- Protects a motor's output shaft and its key from knocks and dirt in transport. The user pulls it off by hand and throws it away.
- Datum: the motor's mounting face.
- Shaft: 14 mm, ends 30 mm ahead of the datum. A 15 mm shoulder reaches 3.2 mm ahead and tapers down to 14 mm at 4 mm.
- Key: 5 mm wide, from 8.5 to 28.5 mm, its top 9 mm from the axis.
- The motor's front ends in a boss of 38.5 mm, 2.4 mm ahead of the datum; the cap stays off it.
- It must not fall off in the box, nor scratch the ground shaft.
- 50,000 a year, at next to no cost.

Soft LDPE stretches over the shaft without marking it, and a plain two-plate mould makes the cap in one shot.

The room inside tapers by 0.27 mm a side over its 27 mm depth. That is the draft the mould needs, and it also gives the grip: the mouth is 14.3 mm and slides on easily, while the closed end is 13.76 mm, about 0.2 tight on the shaft. So the cap holds only over the last stretch and lets go after a short pull.

A ridge along one side makes room for the key, with play beside it at the mouth and almost none at the end. The mouth opens to 15.6 mm in a short cone, which clears the shaft's 15 mm shoulder. Walls are 0.85 mm thick.

A flange of 27 mm, 1.2 thick, gives the fingers an edge to pull on. It stops 0.6 mm short of the motor's boss.

The model, in FreeCAD:

```python
"""Shaft cap. z = 0 is its mouth, 3 mm ahead of the motor's mounting face; z points to the closed end, and the key lies on +y."""

import math

import FreeCAD as App
import Part
from FreeCAD import Vector

PILOT_H = 3
SHAFT_D, SHAFT_OUT = 13.995, 30
KEY_W = 5
KEYWAY_DEPTH = 3
FRONT_BEARING = (15, 35, 11)
CAP_WALL, CAP_BORE, CAP_FLANGE_D, CAP_FLANGE_T, CAP_RIDGE, CAP_TAPER = 0.85, 14.3, 27, 1.2, 13.4, 0.27


def rounded_corner(before, corner, after, radius):
    """Start, middle and end of the arc that rounds a corner."""
    a = (before - corner).normalize()
    b = (after - corner).normalize()
    half = a.getAngle(b) / 2
    reach = radius / math.tan(half)
    middle = corner + (a + b).normalize() * (radius / math.sin(half) - radius)
    return [corner + a * reach, middle, corner + b * reach]


def cap_outline(wall, z):
    """The room for shaft and key, grown by a wall."""
    key, crest = KEY_W / 2 + CAP_TAPER + wall, CAP_RIDGE - CAP_WALL + wall
    shoulder = SHAFT_D / 2 - KEYWAY_DEPTH + KEY_W + 0.4 + 0.4 * wall
    bore = CAP_BORE / 2 + wall

    # the hollow corner between the bore's circle and the key's flank
    radius = 1.4 - wall
    x = key + radius
    y = math.sqrt((bore + radius) ** 2 - x ** 2)
    centre = Vector(x, y, z)
    inward = Vector(-x, -y, 0).normalize()
    middle = centre + (inward + Vector(-1, 0, 0)).normalize() * radius
    foot = [centre + inward * radius, middle, Vector(key, y, z)]

    shoulder_point = Vector(key, shoulder, z)
    crest_point = Vector(key - 1.3, crest, z)
    arcs = [
        foot,
        rounded_corner(Vector(key, 0, z), shoulder_point, crest_point, 0.8 + wall),
        rounded_corner(shoulder_point, crest_point, Vector(1.3 - key, crest, z), 0.8 + wall),
    ]
    arcs += [[Vector(-p.x, p.y, p.z) for p in reversed(arc)] for arc in reversed(arcs)]

    edges = []
    for arc, following in zip(arcs, arcs[1:]):
        edges.append(Part.Arc(*arc).toShape())
        edges.append(Part.LineSegment(arc[2], following[0]).toShape())
    edges.append(Part.Arc(*arcs[-1]).toShape())
    edges.append(Part.Arc(arcs[-1][2], Vector(0, -bore, z), arcs[0][0]).toShape())
    return Part.Wire(edges)


depth = SHAFT_OUT - PILOT_H
cap = Part.makeLoft([cap_outline(CAP_WALL, 0), cap_outline(CAP_WALL - CAP_TAPER, depth + CAP_WALL)], True, True)
cap = cap.makeFillet(0.5, [e for e in cap.Edges if e.CenterOfMass.z > depth + CAP_WALL - 0.01])
flange = Part.makeCone(CAP_FLANGE_D / 2, CAP_FLANGE_D / 2 - 0.05, CAP_FLANGE_T)
cap = cap.fuse(flange).removeSplitter()
cap = cap.cut(Part.makeLoft([cap_outline(0, 0), cap_outline(-CAP_TAPER, depth)], True, True))
cap = cap.cut(Part.makeCone(FRONT_BEARING[0] / 2 + 0.3, SHAFT_D / 2, CAP_FLANGE_T + 0.2))  # over the shaft's shoulder

result = cap.removeSplitter()
Part.show(result)
```
